We need the pivot that joins a lever to a control wire on one side and to a link on the other. Measure from the lever's two faces.

- The lever is 2.5 mm thick, with a reamed 5 mm hole.
- On the outer side, the wire's eye is 2 mm thick with a 4.5 mm bore. Its mid-plane runs 3.2 mm from the lever's face.
- On the inner side, the link is 4 mm thick with a 4.5 mm bore. Its near face stays 2.5 mm off the lever.

Eye and link both swing through about 60° and must come off for service. A forced key puts up to 176 N on either of them, square to the pivot. The pivot itself must not turn in the lever. It is greased once, in a dry cabinet. Yearly need: 1,500.

Two swinging parts on opposite sides of one lever suggest a single stepped pin, turned from 8 mm free-cutting bar and zinc-plated.

The middle is a 5.04 mm press seat with a 7 mm collar against the lever's outer face. The collar is 2 mm long, which brings the eye onto its line. The seat runs on 2.5 mm past the lever, and its end is the shoulder that holds the link off.

Both journals are 4.3 mm, for 0.2 mm of play in the 4.5 mm bores. Each is 0.4 mm longer than its part is thick, and ends in a 3.2 mm groove for a standard clip, so either part comes off without pressing out the stud.

The link loads the seat hardest, at the lever's face: 176 N × 4.7 mm over 12.6 mm³ is 66 MPa, which is low for this steel.

The model, in FreeCAD:

```python
"""Crank stud, along z from its tip on the wire's side; the lever lies from z = 6.25 (outer face) to 8.75."""

import FreeCAD as App
import Part
from FreeCAD import Vector

SHEET = 2.5
END_PLAY = 0.4
BREAK = 0.3
SMALL_PIN = 4.3
STUD_PRESS = 5.04
SMALL_CLIP = (3.2, 7, 0.6)  # DIN 6799 groove, outside, thickness
SMALL_GROOVE = (SMALL_CLIP[0], SMALL_CLIP[2] + 0.05)
LINK_T = 4
CABLE_EYE = (9, 2)
SMALL_TIP = (SMALL_PIN, 1.2)
LINK_PIN = [(STUD_PRESS, 2 * SHEET), (SMALL_PIN, LINK_T + END_PLAY), SMALL_GROOVE, SMALL_TIP]
CRANK_STUD = [SMALL_TIP, SMALL_GROOVE, (SMALL_PIN, CABLE_EYE[1] + END_PLAY), (7, 2), *LINK_PIN]


def reach(steps, count=None):
    """Length of the first steps of a turned piece."""
    return sum(length for _, length in steps[:count])


steps = CRANK_STUD

cylinders = [
    Part.makeCylinder(d / 2, length, Vector(0, 0, reach(steps, i)))
    for i, (d, length) in enumerate(steps)
]
pin = cylinders[0].multiFuse(cylinders[1:]).removeSplitter()

top_rim = [e for e in pin.Edges if abs(e.CenterOfMass.z - reach(steps)) < 1e-4]
pin = pin.makeChamfer(BREAK, top_rim)

result = pin
Part.show(result)
```
